This plate carries a wet cloth under a robot's tail; the owner fits and removes it by hand, without tools. Datum: the floor under the robot's centre; y back, z up, in mm.

The cloth and its 1 mm hook strips fill z 0 to 3. The robot's underside is at z 10 and rises by 0.16 per mm beyond radius 112. Its skin is 2.2 thick, with slots 8.6 × 2.5 centred at (±111, 83.6) and 4.1 holes at (±111, 65). Behind y 109.5, and between x ±58.7 already behind y 92, a cassette takes the skin's place: it reaches down to z 10.3 and slides out backward over the plate. Stay behind y 55 and within radius 162.

A water manifold, 7 wide, hangs down to z 7.4 along y 86. It drips at x ±34 and ±60, and the cloth should be wetted out toward its ends. A sensor above (−74, 63) looks for a 6 × 3 magnet. A sill can push back with 34 N. 300,000 a year.

I shape the plate as a shallow tray, 280 mm wide, that follows the robot's round tail at radius 159.5. Its floor is 2.2 mm thick, and rim and ribs rise to about z 10, which makes it stiff in little height. It is moulded in ABS, which is springy enough for the clips.

Two hooks, ramped both ways, snap through the slots, so the plate pushes on and pulls off. Two 4 mm pegs enter the round holes and take the push of a sill.

The inner outlets drip straight into wells at x ±34. From each outer outlet a walled trough leads to a well at (±90, 107), which carries water toward the ends. Every well has a 3.6 mm hole with a 9.5 mm recess below it, where the drop spreads into the cloth. The ribs stop short of the manifold. A round boss holds the magnet.

The part in CadQuery (millimetres):

```python
"""Mop plate."""

import math
import cadquery as cq

WALL = 2.2
DRAFT, DEEP_DRAFT = 1.0, 0.6
BELLY_Z, BELLY_R, BELLY_SLOPE = 10, 112, 0.16
MOP_MAGNET = (-74, 63)
WATER_Y = 86
WATER_OUTLETS = (-60, -34, 34, 60)
MOP_R = 159.5
MOP_Y = 57
MOP_X = 140
MOP_Z = 3
MOP_HOOK, MOP_WELLS, MOP_HOLES = (111, 84), [(34, 86), (90, 107)], [(36, 135)]
MOP_PEG = (111, 65)


def level(z):
    return cq.Workplane("XY", origin=(0, 0, z))


def slot(p, q, wide, a, b, draft=DRAFT):
    length = math.dist(p, q) + wide
    angle = math.degrees(math.atan2(q[1] - p[1], q[0] - p[0]))
    middle = (p[0] + q[0]) / 2, (p[1] + q[1]) / 2
    return level(a).center(*middle).slot2D(length, wide, angle).extrude(b - a, taper=draft)


def peg(x, y, d, a, b, draft=DRAFT):
    return level(a).center(x, y).circle(d / 2).extrude(b - a, taper=draft)


def belly_z(r):
    return BELLY_Z + max(r - BELLY_R, 0) * BELLY_SLOPE


def mop_plan(inset=0):
    front, back = MOP_Y + inset, 170
    return (
        cq.Sketch()
        .circle(MOP_R - inset)
        .push([(0, (front + back) / 2)])
        .rect(2 * (MOP_X - inset), back - front, mode="i")
        .reset()
        .vertices("<X or >X")
        .fillet(6 - inset)
        .reset()
    )


def mop_catch():
    return round(belly_z(math.hypot(MOP_HOOK[0] + 4, MOP_HOOK[1] + 1.4)) + WALL + 0.05, 1)


def mop_hook():
    """Ramped both ways: the plate is pushed on and pulled off by hand."""
    (x, y), catch = MOP_HOOK, mop_catch()
    side = [(y - 1.2, MOP_Z + 1), (y + 0.5, MOP_Z + 1), (y + 0.7, catch), (y + 1.4, catch + 0.7), (y + 1.4, catch + 1), (y + 0.3, catch + 2.9), (y - 0.7, catch + 2.9)]
    block = level(MOP_Z + 1).center(x, y).rect(8, 6).extrude(25 - (MOP_Z + 1), taper=DRAFT)
    return cq.Workplane("YZ").workplane(offset=x - 5).polyline(side).close().extrude(10).intersect(block)


def mop_hook_window():
    """The room of the steel that forms the hook's barb."""
    (x, y), catch = MOP_HOOK, mop_catch()
    side = [(y + 0.5, MOP_Z), (y + 2.6, MOP_Z), (y + 1.8, catch + 0.7), (y + 1.4, catch + 0.7), (y + 0.7, catch), (y + 0.5, MOP_Z + 1)]
    return cq.Workplane("YZ").workplane(offset=x - 4.2).polyline(side).close().extrude(8.4)


top = MOP_Z + WALL
plate = level(MOP_Z).placeSketch(mop_plan()).extrude(BELLY_Z - 0.1 - MOP_Z, taper=2)
plate = plate.cut(level(BELLY_Z).placeSketch(mop_plan(2)).extrude(top - BELLY_Z, taper=2))

ribs = [((x, MOP_Y + 1.2), (x, WATER_Y - 6)) for x in (20, 55)]
ribs += [((x, WATER_Y + 6), (x, math.sqrt((MOP_R - 1.2) ** 2 - x * x))) for x in (12, 48)]
run = (WATER_OUTLETS[-1], WATER_Y), MOP_WELLS[1]  # a closed trough leads from each outer outlet to its well
trough = slot(*run, 13, top, top + 1.6, 0).cut(slot(*run, 10.2, top, top + 1.6, 0))

features = [slot(p, q, 1.5, top, BELLY_Z) for p, q in ribs]
features += [trough, mop_hook(), peg(*MOP_PEG, 4, top, 16.5, DEEP_DRAFT)]
for feature in features:
    plate = plate.union(feature).union(feature.mirror("YZ"))
plate = plate.union(peg(*MOP_MAGNET, 9, top, BELLY_Z - 0.2))

tools = [
    mop_hook_window(),
    level(0).pushPoints(MOP_WELLS).circle(9.5 / 2).extrude(MOP_Z + 1.1),
    level(0).pushPoints(MOP_WELLS).circle(3.6 / 2).extrude(9),
    level(0).pushPoints(MOP_HOLES).circle(10 / 2).extrude(9),
]
for tool in tools:
    plate = plate.cut(tool).cut(tool.mirror("YZ"))
plate = plate.cut(peg(*MOP_MAGNET, 6.1, BELLY_Z - 3.2, BELLY_Z, 0))

result = plate
```
